- Keeps falling dust and debris off the screw and rails of a linear slide, while the carriage passes beneath and reaches up on both sides.
- Datum: the flat tops of two screw supports, on the slide's centreline.
- The supports are 25 and 18 mm long, with centres 69 and 506 mm from the motor plate's inner face. The second is cut back at the top, so its flat is only 12 mm long, from 503 to 515 mm. Each has two M3 threads, 12.75 to each side of the centreline, at 69 and 506 mm.
- Inner faces of the end plates: 518 mm apart.
- The carriage deck passes 3 mm below the datum. Its upright wings have inner faces 51 mm from the centreline and tops 9 mm above the datum.
- A flat payload plate lies on those wing tops and passes over everything between them.
- No working load; dry indoor air. Yearly need: 600.

The cover has to fit between a deck 3 mm below its seats and a payload plate 9 mm above them, with one section all along. That suits an extrusion: 6063-T6, sawn to 517.4 mm, which leaves 0.3 mm at each end plate.

- The crown rises 7 mm above the seats, so the payload plate clears it by 2 mm. Its curve sheds dirt to the sides.
- At 96 mm wide it leaves 3 mm to each wing. The edges droop to 1.6 mm above the deck, which keeps the open gap low.
- Two ribs, 9 mm wide, run underneath along the screw lines. They rest on the supports and stiffen the span between them.
- Four counterbored holes for M3 are the only milling. Their floors lie 2.8 mm above the seats, so the heads stay below the crown.

The part in build123d (millimetres):

```python
"""Cover.

x runs from its sawn end at the motor plate. Heights are measured from the underside of the slide's base,
so the supports' flat tops, the brief's datum, are at z = 72. FIXED_X and FAR_X count from the motor plate's outer face."""

import math
from build123d import *

CLEAR = {3: 3.4, 4: 4.5, 5: 5.5, 6: 6.6}
COUNTERBORE = {3: 6, 4: 8, 5: 9.5, 6: 11}
LEAD_IN = 0.5  # chamfer at bores
MOTOR_PLATE_T = 12
BASE_L = 518
PROFILE_R = 0.4
COVER_W = 96
CROWN_Z, EAVE_Z = 79, 73
COVER_GAP = 0.3  # at each sawn end
COVER_L = BASE_L - 2 * COVER_GAP
PANEL_W, PANEL_Z, PANEL_STEP = 64, 76.6, 0.8  # raised middle panel: width, height at its edge, step
COVER_T, EAVE_T = 3, 2.4
COVER_SCREW_Y = 12.75
RIB_W, SUPPORT_TOP = 9, 72  # two ribs under the cover rest on the screw supports
COVER_SEAT_Z = 74.8  # floor of the counterbores
FIXED_X = 81
FAR_X = 518
DOWN = (Align.CENTER, Align.CENTER, Align.MAX)


def top(z, points):
    """Places (x, y) on a face that looks up."""
    return Locations(*[(x, y, z) for x, y in points])


def hole(d, depth, mouth=0):
    Cylinder(d / 2, depth, align=DOWN, mode=Mode.SUBTRACT)
    if mouth:
        lead_in(d, mouth)


def lead_in(d, size=LEAD_IN):
    Cone(d / 2, d / 2 + size, size, align=DOWN, mode=Mode.SUBTRACT)


def counterbored(size, sink, depth, mouth=0):
    hole(COUNTERBORE[size], sink, mouth)
    hole(CLEAR[size], depth)


def corners(sketch, points):
    return [v for v in sketch.vertices() if any(math.dist((abs(v.X), v.Y), p) < 1e-3 for p in points)]


def cover_section():
    eave, panel = COVER_W / 2, PANEL_W / 2
    with BuildSketch() as section:
        with BuildLine():
            ThreePointArc((-panel, PANEL_Z), (0, CROWN_Z), (panel, PANEL_Z))
            ThreePointArc((-eave, EAVE_Z - EAVE_T), (0, CROWN_Z - COVER_T), (eave, EAVE_Z - EAVE_T))
            for s in (-1, 1):
                Line((s * panel, PANEL_Z), (s * (panel + PANEL_STEP / 2), PANEL_Z - PANEL_STEP))
                SagittaArc((s * (panel + PANEL_STEP / 2), PANEL_Z - PANEL_STEP), (s * eave, EAVE_Z), s * 0.15)
                Line((s * eave, EAVE_Z), (s * eave, EAVE_Z - EAVE_T))
        make_face()
        fillet(corners(section, [(eave, EAVE_Z), (eave, EAVE_Z - EAVE_T)]), PROFILE_R)
        with Locations((-COVER_SCREW_Y, SUPPORT_TOP), (COVER_SCREW_Y, SUPPORT_TOP)):
            RectangleRounded(RIB_W, CROWN_Z - COVER_T / 2 - SUPPORT_TOP, PROFILE_R, align=(Align.CENTER, Align.MIN))
    return section.sketch


COVER_X = MOTOR_PLATE_T + COVER_GAP
COVER_HOLES = [(x - COVER_X, s * COVER_SCREW_Y) for x in (FIXED_X, FAR_X) for s in (-1, 1)]

with BuildPart() as cover:
    extrude(Plane.YZ * cover_section(), amount=COVER_L, dir=(1, 0, 0))
    with top(CROWN_Z, COVER_HOLES):
        counterbored(3, CROWN_Z - COVER_SEAT_Z, CROWN_Z - SUPPORT_TOP)

result = cover.part
```
